This dial on a toy's belly sets how freely kibble, up to 11.5 mm across, falls out. Datum: the dial's axis along Y, with −Y outward and Z up; y = 0 lies at the middle of the toy.

It turns in a round seat of 24.6 radius. The seat's back is a ball of 47.4 radius centred at y = −66.6, with a port of 13 diameter, 13 above the axis. A central bore of 6.0 runs inward to y = −10.6; behind it there is room for an 8 mm washer and a 2.6 x 10 screw. Round that bore a pocket of 9.3 radius, with its floor at y = −16.9, spans 160 degrees about the bottom, for a stop. A springy pip, 18.4 from the axis at 210 degrees (from +X toward +Z), stands 1.3 proud of the seat.

Travel is 60 degrees each way, from open to shut. The stops must take a 1.5 N m twist. 100,000 a year, rinsed warm.

The dial works as a rotary gate. One tube goes right through, with a bore of about 12.5, and stands before the port in mid-travel. Each 15-degree click moves it some 3.4 sideways and leaves about 9, 6, 3 and then no opening. Pieces of 11.5 therefore pass only when it is fully open.

Nine notches in the back take the pip. A key 40 degrees wide at the root of the spigot runs in the pocket and stops the travel. A twist of 1.5 N m puts about 250 N on 15 mm² of its side, some 17 MPa, which ABS carries.

The spigot ends 0.1 beyond its bore, so the washer holds the dial without clamping it, and no screw shows outside.

The plate is dished, 48.6 across and 2.2 thick, with three grips near its rim. Two more tubes are blind and hollowed from behind. Everything draws along Y, so one injection mould does it.

The model, in CadQuery:

```python
"""Dial."""

import math
import cadquery as cq

WALL = 2.2
DRAFT = 0.75
SLOPE = math.tan(math.radians(DRAFT))
GAP = 0.1  # between mouldings that nest
RUN = 0.3  # between mouldings that pass each other
DIAL_R, DIAL_Y, DIAL_T = 24.3, -28.3, 2.2
DISH_R, DISH_Y = 45.0, -66.6  # radius and centre of the dished face
RING_R = 18.3
GRIP_R, GRIP_ANGLE = 20.6, 17.0
TUBE_CIRCLE, TUBE_BORE, TUBE_Y = 13.0, 12.6, -30.0
TUBE_MOUTH_R, TUBE_WAIST_R, TUBE_FOOT_R = 7.6, 8.8, 9.3
DOME_R, DOME_Y = 4.3, -23.2
VANE_W, VANE_R, VANE_Y, VANE_BEVEL = 1.8, 4.8, -29.2, 1.0
DIAL_TURN, CLICKS = 60.0, 4  # each way from the top, its open tube leaves the port: 12.4, 9, 6, 3 and 0 wide
DIAL_GAP = 0.2
SPIGOT_R = 2.9
SPIGOT_END = -10.5
KEY_R, KEY_ANGLE, KEY_END = 9.0, 40.0, -17.2  # stop key at the root of the spigot, for 1.5 N m
KEY_CORE_R = 1.0
KEY_CORE_AT = 6.5
CLICK_CIRCLE, CLICK_ANGLE = 18.4, 210.0
PIP_R, PIP_BITE, PIP_RAMP = 0.4, 1.1, 50.0  # about 0.14 N m moves the dial to its next click
SCREW_D = 2.6
PILOT_D = 2.1
BOSS_Y = -11.0


def polar(radius, degrees):
    return radius * math.cos(math.radians(degrees)), radius * math.sin(math.radians(degrees))


def leg(hypotenuse, other):
    return math.sqrt(hypotenuse**2 - other**2)


def dish_y(radius, r):
    """Where a ball of that radius about the dish's centre lies, r from the dial's axis."""
    return DISH_Y + leg(radius, r)


TUBES = [polar(TUBE_CIRCLE, 90 + k * 120) for k in range(3)]  # the first is open


def ball(radius, centre=(0, 0, 0), turn=0):
    return cq.Workplane("XY").sphere(radius).rotate((0, 0, 0), (0, 0, 1), turn).translate(centre)


def spindle(profile, x=0.0, z=0.0):
    """A round body along Y through (x, z), from its (radius, y) corners."""
    corners = [(0, profile[0][1]), *profile, (0, profile[-1][1])]
    return cq.Workplane("XY", origin=(x, 0, z)).polyline(corners).close().revolve(360, (0, 0), (0, 1))


def block(x0, x1, z0, z1, y0, y1, taper=0.0):
    """A rectangle at y0 drawn along Y to y1; a negative taper widens it."""
    width, depth = abs(x1 - x0), abs(z1 - z0)
    growth = -2 * abs(y1 - y0) * math.tan(math.radians(taper))
    return (
        cq.Workplane("XZ", origin=((x0 + x1) / 2, y0, (z0 + z1) / 2))
        .rect(width, depth)
        .workplane(offset=y0 - y1)
        .rect(width + growth, depth + growth)
        .loft(ruled=True)
    )


def sector(profile, start, sweep):
    """Part of a ring about Y from its (radius, y) corners; angles run from +X toward +Z."""
    return (
        cq.Workplane("XY")
        .polyline(profile)
        .close()
        .revolve(sweep, (0, 0), (0, -1))
        .rotate((0, 0, 0), (0, 1, 0), -start)
    )


def click_cone(degrees):
    """The pip on the port wall's spring, or a notch for it in the back of the dial; it stands square to the dish."""
    x, z = polar(CLICK_CIRCLE, degrees)
    normal = cq.Vector(x, leg(DISH_R + DIAL_T, CLICK_CIRCLE), z).normalized()
    height = PIP_BITE + DIAL_GAP + RUN
    tip = cq.Vector(0, DISH_Y, 0) + normal * (DISH_R + DIAL_T - PIP_BITE)
    cone = cq.Solid.makeCone(PIP_R, PIP_R + height / math.tan(math.radians(PIP_RAMP)), height, tip, normal)
    return cq.Workplane(obj=cone)


def pilot(x, z, mouth, end):
    """The cored hole for a thread-forming screw, with its lead-in."""
    return spindle([(SCREW_D / 2 + GAP, mouth), (PILOT_D / 2, mouth - 0.5), (PILOT_D / 2 - (mouth - end) * SLOPE * 2 / 3, end)], x, z)


def outlet_tube(x, z):
    """A barrel-shaped nozzle."""
    foot = DISH_Y + DISH_R + 1
    section = (
        cq.Sketch()
        .arc((TUBE_MOUTH_R, TUBE_Y), (TUBE_WAIST_R, (2 * TUBE_Y + foot) / 3), (TUBE_FOOT_R, foot - WALL))
        .segment((TUBE_FOOT_R, foot))
        .segment((0, foot))
        .segment((0, TUBE_Y))
        .close()
        .assemble()
        .vertices(cq.selectors.NearestToPointSelector((TUBE_MOUTH_R, TUBE_Y, 0)))
        .fillet(0.4)
    )
    return cq.Workplane("XY", origin=(x, 0, z)).placeSketch(section).revolve(360, (0, 0), (0, 1))


def tube_bore(x, z):
    return spindle([(TUBE_BORE / 2 - GAP, SPIGOT_END + BOSS_Y / 2), (TUBE_BORE / 2 + GAP, TUBE_Y - 1)], x, z)


dish = (0, DISH_Y, 0)

nozzles = cq.Workplane("XY")
for x, z in TUBES:
    nozzles = nozzles.union(outlet_tube(x, z).cut(tube_bore(x, z)))
vane = block(-VANE_W / 2, VANE_W / 2, -TUBE_BORE / 2 - 0.5, -VANE_R, VANE_Y, DOME_Y + WALL, -2 * DRAFT)
bevel = spindle([(VANE_R + VANE_BEVEL, VANE_Y), (VANE_R - RUN, VANE_Y + VANE_BEVEL + RUN)])
vane = vane.cut(bevel)
for x, z in TUBES[1:]:  # the blind ones hold a dome and three vanes
    nozzles = nozzles.union(ball(DOME_R, (x, DOME_Y, z), 90))
    for k in range(3):
        nozzles = nozzles.union(vane.rotate((0, 0, 0), (0, 1, 0), 120 * k).translate((x, 0, z)))

ring = dish_y(DISH_R, RING_R)
dial = (
    spindle([(DIAL_R - RUN, DIAL_Y), (DIAL_R, DIAL_Y + RUN), (DIAL_R, SPIGOT_END)])
    .cut(ball(DISH_R, dish))
    .cut(sector([(RING_R - 0.35, ring - 0.3), (RING_R + 0.35, ring - 0.6), (RING_R, ring + 0.3)], 0, 360))
)
back = dish_y(DISH_R + 1, GRIP_R)
for k in range(3):  # finger grips
    grip = [(GRIP_R, DIAL_Y), (DIAL_R - 0.5, DIAL_Y), (DIAL_R - 0.5, back), (GRIP_R - 0.8, back)]
    dial = dial.union(sector(grip, 30 + 120 * k - GRIP_ANGLE / 2, GRIP_ANGLE))
dial = dial.union(nozzles).intersect(ball(DISH_R + DIAL_T, dish)).cut(tube_bore(*TUBES[0]))

# On its back: hollows under the domes, a notch for each click, the spigot and the stop key
hollow = DOME_R - DIAL_T
for x, z in TUBES[1:]:
    dial = dial.cut(ball(hollow, (x, DOME_Y, z), 90))
    dial = dial.cut(spindle([(hollow, DOME_Y), (hollow + RUN, KEY_END)], x, z))
for k in range(-CLICKS, CLICKS + 1):
    dial = dial.cut(click_cone(CLICK_ANGLE + k * DIAL_TURN / CLICKS))
root = DISH_Y + DISH_R + DIAL_T / 2
spigot = spindle([(SPIGOT_R + GAP / 2, root), (SPIGOT_R - GAP / 2, SPIGOT_END - RUN), (SPIGOT_R - RUN, SPIGOT_END)])
key = sector(
    [(PILOT_D, root), (KEY_R + GAP, dish_y(DISH_R + DIAL_T / 2, KEY_R)), (KEY_R, KEY_END), (PILOT_D, KEY_END)],
    270 - KEY_ANGLE / 2,
    KEY_ANGLE,
)
key_core = spindle([(KEY_CORE_R + GAP, KEY_END), (KEY_CORE_R, dish_y(DISH_R + DIAL_T, KEY_CORE_AT))], 0, -KEY_CORE_AT)
dial = dial.union(spigot).union(key).cut(key_core).cut(pilot(0, 0, SPIGOT_END, root + RUN))

result = dial
```
